The left rail guides a 650 N carriage in a DN500 vacuum gate valve, mounted any way up and baked at 150 °C; 50 are needed a year. It lies on an edge wall 267.3 mm from the port axis, with five M5 threads 170 mm apart, the middle one 236.5 mm above that axis, all 15.5 mm in front of the centre plane, and keeps out of the 500 mm bore. Entering from above, two 55 mm load wheels, 12.3 mm wide with 11.3 mm touching, roll 16.2 mm from that wall on axes 19.65 mm behind the plane, with 0.3 mm of play, between 118 mm below the port centre and 661 mm above; two guide wheels on the plane keep their rims 5.1 mm from the wall and need 1.6 mm of play, and 18 mm hard pads, 115 mm below and 129 mm above the port centre, each pass 8.3 kN through it to the rear wall, whose face is 56 mm behind the plane and is welded to the edge wall in the corner behind the rail.

Two sets of wheels need three true faces, so I mill one channel from 304L bar. It is 55.3 mm wide for the load wheels, and its 3.5 mm web leaves the guide wheels their 1.6 mm.

Shut, each load wheel presses with 0.418 × √(8,300 × 197,000 / (11.3 × 27.5)) = 960 MPa, while annealed 304L starts to yield at about 300 MPa of such pressure. Two 18 mm holes through the track therefore take the hard pads. Elsewhere the wheels carry only the carriage.

The rear flange is 28 mm high, which supports the wheel's full width. Beside the port it would stand in the bore, so it is cut back there to a 501 mm circle. The front lip is 16.5 mm high and ends 250.8 mm from the port axis, just outside the bore.

The screws pass through this lip, beside the channel, so no head lies in a wheel's path. At the top, a 12 mm lead-in opens each face by 2.5 mm to catch the wheels.

The part in build123d (millimetres):

```python
"""Left rail.

x = 0 is the edge wall's face, y = 0 the centre plane, with the rear at +y, and z = 0 lies 305 mm below the port axis.
"""

from math import acos, degrees, radians, sin
from build123d import *

CLEAR = {5: 5.8, 6: 6.6, 8: 9, 10: 11, 12: 13.5}
FLANGE_D = 610
RECESS_D = 501
SEAT_H = 1.5
PORT_Z = FLANGE_D / 2
CASE_W, CASE_Z, JOINT_Z = 560, 14, 1091
GAP = 112
EDGE_T = 12.7
INNER_X = CASE_W / 2 - EDGE_T
INNER_Y = GAP / 2
SEAT_Y = INNER_Y - SEAT_H
TOP_T = 22
WALL_H = JOINT_Z - TOP_T - CASE_Z
WALL_Z = CASE_Z + WALL_H / 2
LINK_T = 12.3
LINK_GAP = 1
GATE_T = 24
SEAT_GAP = 0.1
GATE_PIN_Z = 9
GATE_Y = -SEAT_Y + SEAT_GAP + GATE_T
RAIL_Z, RAIL_L, RAIL_W, RAIL_H, RAIL_LIP_H, RAIL_BACK = 160, 825, 75, 28, 16.5, 6.35
LEFT_WEB = 3.5
TRACK_PLAY, LEAD_IN, LEAD_L, BEAD_ROOM = 0.3, 2.5, 12, 3
RAIL_SCREWS = 5
RAIL_PITCH = 170
RAIL_SCREW_Y = -15.5
PAD_D = 18
PAD_RISE = 3
RAIL_HOLES = [(i - (RAIL_SCREWS - 1) / 2) * RAIL_PITCH for i in range(RAIL_SCREWS)]  # from the middle of the edge wall
WHEEL_D = 55
TOGGLE_L = 59.2
TOGGLE_Z = 122
FRAME_T = 25
HUB_X = 244
AXLE_Y, WHEEL_X = LINK_T / 2 + LINK_GAP + FRAME_T / 2, HUB_X + LINK_GAP + LINK_T / 2
TRACK_Y = AXLE_Y + WHEEL_D / 2
RAIL_Y, LIP_Y = TRACK_Y + RAIL_BACK, TRACK_Y - WHEEL_D - TRACK_PLAY
GATE_PIN_Y = GATE_Y - GATE_PIN_Z
TOGGLE_ANGLE = degrees(acos((AXLE_Y - GATE_PIN_Y) / TOGGLE_L))
FRAME_Z = PORT_Z + TOGGLE_L * sin(radians(TOGGLE_ANGLE))
PADS_Z = [FRAME_Z + s * TOGGLE_Z + PAD_RISE for s in (-1, 1)]  # under the load wheels while the gate's seal is squeezed
DOWN = (Align.CENTER, Align.CENTER, Align.MAX)


def blind(d, depth):
    Cylinder(d / 2, depth, align=DOWN, mode=Mode.SUBTRACT)


def facing(point, normal):
    return Plane(point, z_dir=normal).location


RAIL_TOP, LEAD_Z = RAIL_Z + RAIL_L, RAIL_Z + RAIL_L - LEAD_L
CHANNEL = [(LIP_Y, RAIL_Z), (TRACK_Y, RAIL_Z), (TRACK_Y, LEAD_Z), (TRACK_Y + LEAD_IN, RAIL_TOP),
           (LIP_Y - LEAD_IN, RAIL_TOP), (LIP_Y, LEAD_Z)]
web = LEFT_WEB

with BuildPart() as p:
    with BuildSketch(Plane.XY.offset(RAIL_Z)):
        Polygon((0, RAIL_Y - RAIL_W), (RAIL_LIP_H, RAIL_Y - RAIL_W), (RAIL_LIP_H, AXLE_Y), (RAIL_H, AXLE_Y),
                (RAIL_H, RAIL_Y), (BEAD_ROOM, RAIL_Y), (0, RAIL_Y - BEAD_ROOM), align=None)
    extrude(amount=RAIL_L)
    with BuildSketch(Plane.YZ.offset(web)):
        Polygon(*CHANNEL, align=None)
    extrude(amount=RAIL_H, mode=Mode.SUBTRACT)
    with BuildSketch(Plane.XZ.offset(-TRACK_Y)):  # the web's lead-in
        Polygon((web, LEAD_Z), (web, RAIL_TOP), (web - LEAD_IN, RAIL_TOP), align=None)
    extrude(amount=TRACK_Y - LIP_Y, mode=Mode.SUBTRACT)
    with Locations([facing((0, RAIL_SCREW_Y, WALL_Z + z), (1, 0, 0)) for z in RAIL_HOLES]):
        Hole(CLEAR[5] / 2)
    with Locations([facing((INNER_X - WHEEL_X, RAIL_Y, z), (0, 1, 0)) for z in PADS_Z]):
        blind(PAD_D, RAIL_BACK)
    with Locations(facing((INNER_X, RAIL_Y, PORT_Z), (0, 1, 0))):  # leaves the bore clear
        blind(RECESS_D, RAIL_BACK)

result = p.part
```
